Operators of an enclosed slotting machine watch the cut through a window in each of its two sliding steel doors, and for 100 machines a year we need 200 panes. The window is 300 mm wide and 700 mm high; behind the door's skin the pane is held between a rubber gasket, squeezed to 1.7 mm, and a steel frame, both 26 mm wide all round the window, by eight M5 screws that lie, from the window's centre, at 163 mm to each side and 363 mm up and down: four at the corners and four midway between them. Expect hot chips, coolant emulsion and 5 to 40 °C, and a tool of up to 3 kg that comes loose at the ram's top speed of 1.2 m/s must not break through.

A loose tool brings ½ × 3 × 1.2² = 2.2 J. Glass or acrylic could crack and throw splinters at the operator, so I choose clear polycarbonate, 6 mm thick. Its outline and holes are routed from flat sheet, which needs no mould for 200 a year.

The pane is 352 × 752 mm, so it fills the 26 mm grip of gasket and frame on all sides. The corners have an 8 mm radius.

Polycarbonate grows more with heat than the steel door, by about 0.053 mm per metre and degree. Between the top and bottom screws that makes 0.726 × 0.053 × 35 = 1.3 mm. The eight holes are therefore 8 mm, which leaves an M5 screw 1.5 mm of play all round. They still have 9 mm of pane on either side, toward the window and toward the edge.

The pane is symmetrical and fits either door, either way up. Some coolants attack polycarbonate, so the chosen emulsion has to be tested on it.

CAD program (CadQuery, mm):

```python
"""Front pane."""

import cadquery as cq

SHEET = 2
DOOR_WINDOW = (300, 700)
PANE_T, PANE_LAP = 6, 26
PANE_GASKET_GAP = 1.7
PANE_HOLE = 8


def pane_holes(window):
    u, v = (size / 2 + PANE_LAP / 2 for size in window)
    return [(a * u, b * v) for a in (-1, 0, 1) for b in (-1, 0, 1) if a or b]


window = DOOR_WINDOW
deep = PANE_GASKET_GAP
t = PANE_T

width, height = (size + 2 * PANE_LAP for size in window)
result = (
    cq.Workplane("XY", origin=(0, 0, -SHEET - deep - t))
    .rect(width, height)
    .extrude(t)
    .edges("|Z")
    .fillet(8)
    .faces(">Z")
    .workplane(origin=(0, 0, 0))
    .pushPoints(pane_holes(window))
    .hole(PANE_HOLE)
)
```
